- Stacked sheets of this part form the two toothed cups of a five-phase hybrid stepper's rotor, each cup 13 mm long.
- Around it: a stator of 35 mm bore whose teeth are 0.9 mm wide at 7.2° pitch. The finished air gap is 0.07 mm a side.
- Inside it: a shaft seat of 10.02 mm before it is knurled.
- Between the cups: a flat ring magnet, 30 mm outside, 10.2 mm bore, magnetised along the axis. The cup faces against it must be flat.
- One cup stands half a tooth pitch, 3.6°, from the other; an assembly jig must be able to set this.
- A cup must hold together before it reaches the shaft.
- Alternating flux, up to 1,800 rpm.
- 4,000 motors a year.

I choose 0.5 mm M400-50A, so 26 sheets make a 13 mm cup and the thin layers limit eddy currents. At 208,000 sheets a year a progressive die is the obvious tool.

A 7.2° pitch means 50 teeth. They are 0.9 mm wide like the stator's, with gaps 1 mm deep once ground. The ground outside is 34.86 mm, which leaves the 0.07 mm gap; stamping and stacking can't hold that, so the tips are ground on the finished rotor. A sheet stamped at that size would leave nothing to grind, so the die stamps the outside at 35.06 mm, 0.1 mm a side larger, and the gaps 1.1 mm deep. The model shows the sheet as stamped.

Five half-sheared pegs, 1.5 mm across and 0.25 mm high on a 25 mm circle, press into the pits of the next sheet with 0.02 mm of grip. That holds a cup together, but with pegs on every sheet each cup would also lock to the one before it in the die. So on the first of every 26 sheets the die punches the pegs right out and leaves 1.5 mm holes, which the next sheet's pegs grip; each cup then leaves it as a separate piece. The model builds this sheet as `first_sheet` and the other 25 as `result`. With the pits turned toward the magnet, nothing stands up under it.

Two 2 mm holes on a 20 mm circle take the jig's pins that set the 3.6°, and also serve as the die's pilots. The 10 mm bore is 0.02 mm tight on the shaft before knurling; the raised knurl adds to the grip.

The model, in CadQuery:

```python
"""Rotor lamination, as stamped."""

import math
import cadquery as cq

SHEET = 0.5
BORE_D = 35
ROTOR_TEETH = 50
TOOTH_PITCH = 360 / ROTOR_TEETH
TOOTH_W = 0.9
ROTOR_TOOTH_H = 1
PEG_D, PEG_H, PEG_TIGHT = 1.5, 0.25, 0.02  # half-sheared pegs; the die presses each into the pit of the next sheet
AIR_GAP = 0.07  # stator honed and rotor ground after stacking
ROTOR_D = BORE_D - 2 * AIR_GAP
GRIND_STOCK = 0.1  # a side, on the tips as stamped
CORE_BORE = 10
ROTOR_PEGS, ROTOR_PEG_CIRCLE = (0, 72, 144, 216, 288), 25
JIG_CIRCLE, JIG_HOLE_D = 20, 2  # for the pins that set the cups half a pitch apart


def polar(radius, angle):
    return radius * math.cos(math.radians(angle)), radius * math.sin(math.radians(angle))


def spun(point, angle):
    c, s = polar(1, angle)
    return point[0] * c - point[1] * s, point[0] * s + point[1] * c


def circle_of(diameter, angles):
    """Places on a bolt circle."""
    return [polar(diameter / 2, a) for a in angles]


def gap_corners(tooth, mouth_r, root_r):
    """The gap between the tooth at that angle and the next."""
    return [spun((mouth_r, TOOTH_W / 2), tooth), spun((root_r, TOOTH_W / 2), tooth),
            spun((root_r, -TOOTH_W / 2), tooth + TOOTH_PITCH), spun((mouth_r, -TOOTH_W / 2), tooth + TOOTH_PITCH)]


ROTOR_GAPS = [gap_corners(TOOTH_PITCH * k, ROTOR_D / 2 + 1, ROTOR_D / 2 - ROTOR_TOOTH_H) for k in range(ROTOR_TEETH)]


def interlocked(sheet, places):
    """A sheet with a peg on its top and a pit under it at each place."""
    pegs = cq.Workplane("XY").pushPoints(places).circle((PEG_D + PEG_TIGHT) / 2).extrude(SHEET + PEG_H)
    pits = cq.Workplane("XY").pushPoints(places).circle(PEG_D / 2).extrude(PEG_H)
    return sheet.union(pegs).cut(pits)


gaps = cq.Workplane("XY")
for corners in ROTOR_GAPS:
    gaps = gaps.polyline(corners).close()

sheet = (
    cq.Workplane("XY")
    .circle(ROTOR_D / 2 + GRIND_STOCK)
    .circle(CORE_BORE / 2)
    .extrude(SHEET)
    .cut(gaps.extrude(SHEET))
    .cut(cq.Workplane("XY").polarArray(JIG_CIRCLE / 2, 90, 360, 2).circle(JIG_HOLE_D / 2).extrude(SHEET))
)

result = interlocked(sheet, circle_of(ROTOR_PEG_CIRCLE, ROTOR_PEGS))
```
